Design the toothed pulley for a linear axis; one end is driven and the other idles, with the same part at both. The belt is AT10 polyurethane, 32 wide, teeth 2.5 high and 5 wide at the tip, wrapped half round. It delivers 2,600 N of thrust and runs at up to 4 m/s; pretension is 2,800 N a run, and the two runs together pull up to 7,940 N. Its cords need at least 22 teeth. The gearbox gives 100 N m and 1,200 rpm through a 40 mm keyless bush, entered from either side, seated under the teeth and pressing at about 80 MPa. From the pulley's middle, the bearings (50 bore, 16 wide) start at ±18.9. Between teeth and bearings sit loose guide rings, 1.9 long with a 54.06 bore. 400 a year.

Torque allows at most 24 teeth and speed asks for at least 20; the cords settle it at 22. That gives a pitch diameter of 70.03 mm, 91 N m and 1,091 rpm. Eleven teeth share the thrust at 236 N each.

The grooves are 2.35 deep, less than the belt's teeth, so the belt rides on its tooth tips and not on the pulley's narrow crests. Pretension presses each tip with 2,800 × 10 / 35 = 800 N on 5 × 32 mm, or 5 MPa.

Under the grooves the hub is 11.75 mm thick. At 80 MPa from the bush it sees about 235 MPa, too near the yield of aluminium, so I use C45. The toothed face is 34 wide, then come 54 mm steps for the guide rings and 50 mm journals, ground 0.015 over for a press fit. Bore and journals are turned in one chucking, and the teeth are hobbed.

The part in FreeCAD (millimetres):

```python
"""Pulley. Axis Z."""

import math
import FreeCAD as App
import Part
from FreeCAD import Vector

EDGE = 0.5  # broken edges and lead-ins
TOOTH_FLANK = 25
PULLEY_BORE = 40
TEETH, PULLEY_D, PULLEY_FACE = 22, 68.2, 34
GROOVE_ROOT_D, GROOVE_ROOT_W, GROOVE_FILLET = 63.5, 5.4, 0.6
STEP_D, STEP_L = 54, 1.7
FLANGE_L = 1.9
BEARING_BORE = 50
BEARING_W = 16
JOURNAL_TIGHT = 0.015  # an m5 seat, ground
BEARING_Y = PULLEY_FACE / 2 + FLANGE_L
HUB_L = 2 * (BEARING_Y + BEARING_W)


def tan(degrees):
    return math.tan(math.radians(degrees))


def cylinder(diameter, length):
    """A cylinder on Z, centred on the origin."""
    return Part.makeCylinder(diameter / 2, length, Vector(0, 0, -length / 2))


def toothed_rim():
    """AT10 grooves, one of them on +X."""
    root, depth = GROOVE_ROOT_D / 2, PULLEY_D - GROOVE_ROOT_D
    mouth = GROOVE_ROOT_W / 2 + depth * tan(TOOTH_FLANK)
    z = -PULLEY_FACE / 2
    profile = Part.makePolygon([
        Vector(root, -GROOVE_ROOT_W / 2, z),
        Vector(root + depth, -mouth, z),
        Vector(root + depth, mouth, z),
        Vector(root, GROOVE_ROOT_W / 2, z),
        Vector(root, -GROOVE_ROOT_W / 2, z),
    ])
    groove = Part.Face(profile).extrude(Vector(0, 0, PULLEY_FACE))
    grooves = [groove.rotated(Vector(0, 0, 0), Vector(0, 0, 1), i * 360 / TEETH) for i in range(TEETH)]
    rim = cylinder(PULLEY_D, PULLEY_FACE).cut(grooves)
    corners = [e for e in rim.Edges if e.BoundBox.ZLength > PULLEY_FACE / 2]
    return rim.makeFillet(GROOVE_FILLET, corners)


pulley = toothed_rim()
pulley = pulley.fuse(cylinder(STEP_D, PULLEY_FACE + 2 * STEP_L))
pulley = pulley.fuse(cylinder(BEARING_BORE + JOURNAL_TIGHT, HUB_L)).removeSplitter()
pulley = pulley.cut(cylinder(PULLEY_BORE, HUB_L + 2))
hub_ends = [e for e in pulley.Edges if abs(abs(e.CenterOfMass.z) - HUB_L / 2) < 1e-3]
pulley = pulley.makeChamfer(EDGE, hub_ends)

result = pulley
Part.show(result)
```
